- Closes the front of an air cylinder, guides its rod and carries the front stop. Depths run back from the barrel's front face.
- Barrel: 22 mm bore to a step at 4.6 mm, then 20 mm. A DIN 472 22 x 1 circlip bears on the groove wall at 1.5 mm.
- Rod: chromed steel, 9.97 mm, stroking 35 mm.
- Seals to house: rod seal 10 x 14 x 3.3 mm with a wiper lip, and O-ring 17 x 1.5 mm.
- Rubber stop ring: 3.5 mm thick, 17.5 mm outside, 12.5 mm inside, with an inward foot 1.05 mm thick and 11.7 mm inside. Its back rests at 10 mm.
- Load: 1,150 N outward through that ring; 15 bar proof.
- Stay behind the front face, where a spanner works.
- Lubricated once; no separate rod bearing, for cost.

The rod runs straight in the cover, so the cover is turned from 6061-T6 and hard anodised. The bore is cut to 10.03 mm before coating. The coat must be held to 25 µm: half of it grows inward from each wall, which leaves 10.005 mm, 0.035 mm over the rod. A common hard coat of 50 µm would leave only 0.01 mm, and the rod could bind.

A stub 2 mm long holds the rubber ring by its foot and also lengthens the bearing. From the stub to the seal the land measures 4.5 mm, all on the greased side. The rod seal sits in a groove 14 mm across and 3.6 mm wide. Ahead of it the nose is open at 11.4 mm, so the wiper lip is the first thing the returning rod meets.

The O-ring groove has a 17.6 mm root. In a 20 mm bore that leaves 1.2 mm for a 1.5 mm cord, a squeeze of 20 %.

A flange 21.8 mm across and 1.9 mm thick rests between step and circlip with 0.2 mm of play. The 13 mm nose passes inside the circlip and ends 0.5 mm below the front face.

The model, in FreeCAD:

```python
"""Front cover. Its inner face is z = 0, 10 mm behind the barrel's front face, and Z points forward; the stub behind it carries the bumper and lengthens the rod's bearing."""

import math
import FreeCAD as App
import Part
from FreeCAD import Vector

BORE = 20
STROKE = 35
EDGE = 0.3  # chamfer on edges and mouths
LEAD = 0.5  # lead-in on ends that enter a seal, bushing or seat
CONE = 30  # half angle of seal lead-ins
CONE_SLOPE = math.tan(math.radians(CONE))
BODY_L = 32.5 + STROKE
BACK_Z = 1
BACK_T = 2.5  # thickness of the barrel's back cover, where the piston's rear bumper strikes
BUMPER_T = 3.5  # gives about 1 under the hardest rated blow, of the 1.5 that it stands proud
STUB_L = 2
BUMPER_PROUD = BUMPER_T - STUB_L
FOOT_T, FOOT_LIP = 1.1, 0.4  # the groove at the stub's root
FOOT_PLAY = 0.05
FRONT_BUMPER = (12.5, 17.5)
PISTON_Z = BACK_Z + BACK_T + BUMPER_PROUD
PISTON_L = 7
HOLDER_Z = PISTON_Z + PISTON_L
HOLDER_L = 7
ROD_NOMINAL = 10
COVER_Z = HOLDER_Z + HOLDER_L + STROKE + BUMPER_T
COVER_D, COVER_L = BORE - 0.1, 9.5  # anodising, here and in the barrel, takes half of the play
COVER_BORE = ROD_NOMINAL + 0.03  # the rod's bearing, from the stub to the seal and all on its greased side; before anodising
SEAT_D = 22
SEAT_DEPTH = 4.6
FLANGE_D, FLANGE_T = SEAT_D - 0.2, 1.9
FLANGE_Z = BODY_L - SEAT_DEPTH - COVER_Z
NOSE_D = 13
ORING_Z, ORING_ROOT, ORING_SLOT = 2.3, 17.6, 2  # squeezes the cord by 20 %
PACKING_Z, PACKING_D, PACKING_SLOT = 2.8, 14, 3.6  # groove for a 10 x 14 pneumatic rod seal
WIPER_D = 11.4


def turned(*outline):
    """A section for revolving about Z, from (diameter, z) corners."""
    points = [Vector(d / 2, 0, z) for d, z in outline]
    return Part.Face(Part.makePolygon(points + points[:1]))


def ring(inside, outside, z, length):
    """The section of a plain groove."""
    return turned((inside, z), (outside, z), (outside, z + length), (inside, z + length))


def stub_diameters(bumper):
    """The lip and the groove of the stub that holds that bumper."""
    return bumper[0] - 2 * FOOT_PLAY, bumper[0] - 2 * FOOT_LIP


def stub(bumper, z):
    """The corners of that stub, from its end at z to the face that the bumper sits on."""
    (lip, root), seat = stub_diameters(bumper), z + STUB_L
    return [(lip - 2 * EDGE, z), (lip, z + EDGE), (lip, seat - FOOT_T), (root, seat - FOOT_T), (root, seat)]


shoulder, heel = FLANGE_Z + FLANGE_T, PACKING_Z + PACKING_SLOT
origin, axis = Vector(0, 0, 0), Vector(0, 0, 1)
cover = turned((COVER_BORE + 2 * EDGE, -STUB_L), *stub(FRONT_BUMPER, -STUB_L), (COVER_D - 2 * LEAD * CONE_SLOPE, 0), (COVER_D, LEAD), (COVER_D, FLANGE_Z),
               (FLANGE_D, FLANGE_Z), (FLANGE_D, shoulder), (NOSE_D, shoulder), (NOSE_D, COVER_L - EDGE), (NOSE_D - 2 * EDGE, COVER_L),
               (WIPER_D + EDGE, COVER_L), (WIPER_D, COVER_L - EDGE / 2), (WIPER_D, heel), (COVER_BORE, heel), (COVER_BORE, EDGE - STUB_L)).revolve(origin, axis, 360)
cover = cover.cut(ring(ORING_ROOT, BORE, ORING_Z, ORING_SLOT).revolve(origin, axis, 360))
cover = cover.cut(Part.makeCylinder(PACKING_D / 2, PACKING_SLOT, Vector(0, 0, PACKING_Z)))

result = cover
Part.show(result)
```
